One cabinet of a wash gantry holds its water valves and dosing pumps. They are built up on a panel at the bench, and the panel then goes in through the cabinet's front.

Positions are across and up from the panel's centre, in mm.
- Front opening: 500 × 1,630.
- Four M8 screws hold the panel to the cabinet's flat back, at ±225, ±740.
- Water header: M5 at ±165, 378 and 422.
- Two pumps: M5 at ±140, −15 and 135.
- Junction box: M5 at ±45, −20.
- The M5 screws have nuts behind, which need 10 mm.
- Chemical cans stand in front of the lower half, from 28 mm off the back.
- The parts weigh about 12 kg with water.
- Damp air and some spilt detergent.
- 150 a year.

The nuts need room behind the panel and the cans need room in front, so with 2 mm sheet the mounting face has to stand between 12 and 28 mm off the back. I fold the sheet to a hat section that puts its face at 20 mm. That leaves 18 mm behind it for nuts and 8 mm before the cans.

The sheet is 2 mm DX51D, already galvanised, so it needs no coating after the laser. The four folds along its height also stiffen it against the pumps' weight.

Over its feet it is 486 mm wide, and it is 1,560 mm high, so it passes the opening with 7 mm at each side. The feet have 9 mm holes for the M8 screws. The face has 5.5 mm holes for the header, pumps and box, all cut in the same laser run.

The part in CadQuery (millimetres):

```python
"""Wet panel."""

import cadquery as cq

CLEAR = {4: 4.5, 5: 5.5, 6: 6.6, 8: 9, 10: 11, 12: 13.5, 16: 17.5}  # ISO 273 clearance holes


def grid(a, b):
    return [(i * a / 2, j * b / 2) for i in (-1, 1) for j in (-1, 1)]


JUNCTION_SCREWS = [(-45, 0), (45, 0)]
CABINET_BOLTS = grid(450, 1480)
PANEL_T, PANEL_RISE, PANEL_HALF, PANEL_FOOT, PANEL_HIGH = 2, 20, 205, 243, 1560
HEADER_LENGTH = 290
HEADER_Z = 400
HEADER_FOOT = (70, 3, 30)
PUMP_AT = [(-140, 60), (140, 60)]
PUMP_SCREWS = 150
WET_BOX_AT = (0, -20)


def panel(screws):
    t, rise, bend = PANEL_T, PANEL_RISE, 2
    inner, outer = PANEL_HALF - t / 2, PANEL_HALF + t / 2

    def corners(plate, ys):
        """The upright edges of the bends at the given heights."""
        return plate.edges("|Z").filter(
            lambda e: abs(e.Center().x) < outer + t / 2
            and any(abs(e.Center().y - y) < 0.01 for y in ys)
        )

    plate = (
        cq.Workplane("XY")
        .polyline([
            (-PANEL_FOOT, 0), (-inner, 0), (-inner, rise - t), (inner, rise - t), (inner, 0), (PANEL_FOOT, 0),
            (PANEL_FOOT, t), (outer, t), (outer, rise), (-outer, rise), (-outer, t), (-PANEL_FOOT, t),
        ])
        .close()
        .extrude(PANEL_HIGH / 2, both=True)
    )
    plate = corners(plate, (t, rise - t)).fillet(bend)
    plate = corners(plate, (0, rise)).fillet(bend + t)

    for d, points in [(CLEAR[8], CABINET_BOLTS)] + screws:
        plate = plate.copyWorkplane(cq.Workplane("XZ")).pushPoints(points).hole(d)
    return plate


feet = [(side * (HEADER_LENGTH / 2 + HEADER_FOOT[2] - 10), HEADER_Z + z) for side in (-1, 1) for z in (-22, 22)]
pumps = [(x, z + side * PUMP_SCREWS / 2) for x, z in PUMP_AT for side in (-1, 1)]

result = panel([(CLEAR[5], feet + pumps + [(WET_BOX_AT[0] + a, WET_BOX_AT[1] + b) for a, b in JUNCTION_SCREWS])])
```
